- Gives a drain plug a thread and a sealing seat in the wall of a model boat's tubular hull.
- Hull: plastic tube (acrylic or PVC), 240 outside, wall 3. Datum: the centre of a plain 15.25 hole through the wall, on the outer skin.
- Plug: nylon, M10 x 1.5, shank 10 long, head 15 across. Its rubber washer is 10 x 15 and 1.2 thick when squeezed, and needs a flat seat.
- A raised band round the hull starts 16 from the datum along the tube. Inside, a wall stands 25 away.
- The plug is screwed in and out by hand tool after every outing.
- Under water, fresh or salt, all day.
- 12 a year.

A 3 mm plastic wall holds only two turns of an M10 thread, and its round skin gives a flat washer no seat. The socket supplies both. I turn it from 316 stainless, which stands salt water and repeated use of the plug.

It is 9 long and tapped right through, so the plug engages 8.8 once its washer is squeezed. A 15 mm spigot, 5 long, drops into the hole with 0.25 to spare. The flange is 26 across and 4 thick. It leaves 3 to the raised band and a flat ring well outside the 15 mm washer. The flange is flat and the tube round, so its edge stands up to 0.8 off the skin. A bed of polyurethane fills that gap, seals the joint and holds the socket. Seat and thread are cut in one chucking, so the washer is pressed evenly.

The model, in CadQuery:

```python
"""Drain socket. Tapped through; spigot and flange are bedded in polyurethane.

z = 0 is the spigot's inner end, and z points out of the hull. The datum on the outer skin is at z = 4.9, 0.1 under the flange.
"""

import cadquery as cq

LEAD_IN = 0.3
DRAIN_STEPS = [(15, 5), (26, 4)]
DRAIN_PLUG = (10, 10)

(spigot_d, spigot_length), (flange_d, flange_length) = DRAIN_STEPS

spigot = (
    cq.Workplane("XY")
    .circle(spigot_d / 2)
    .extrude(spigot_length)
    .edges("<Z")
    .chamfer(LEAD_IN)
)

flange = (
    cq.Workplane("XY", origin=(0, 0, spigot_length))
    .circle(flange_d / 2)
    .extrude(flange_length)
    .edges("<Z or >Z")
    .chamfer(LEAD_IN)
)

result = (
    spigot.union(flange)
    .faces(">Z")
    .workplane(origin=(0, 0, 0))
    .hole(DRAIN_PLUG[0])
)
```
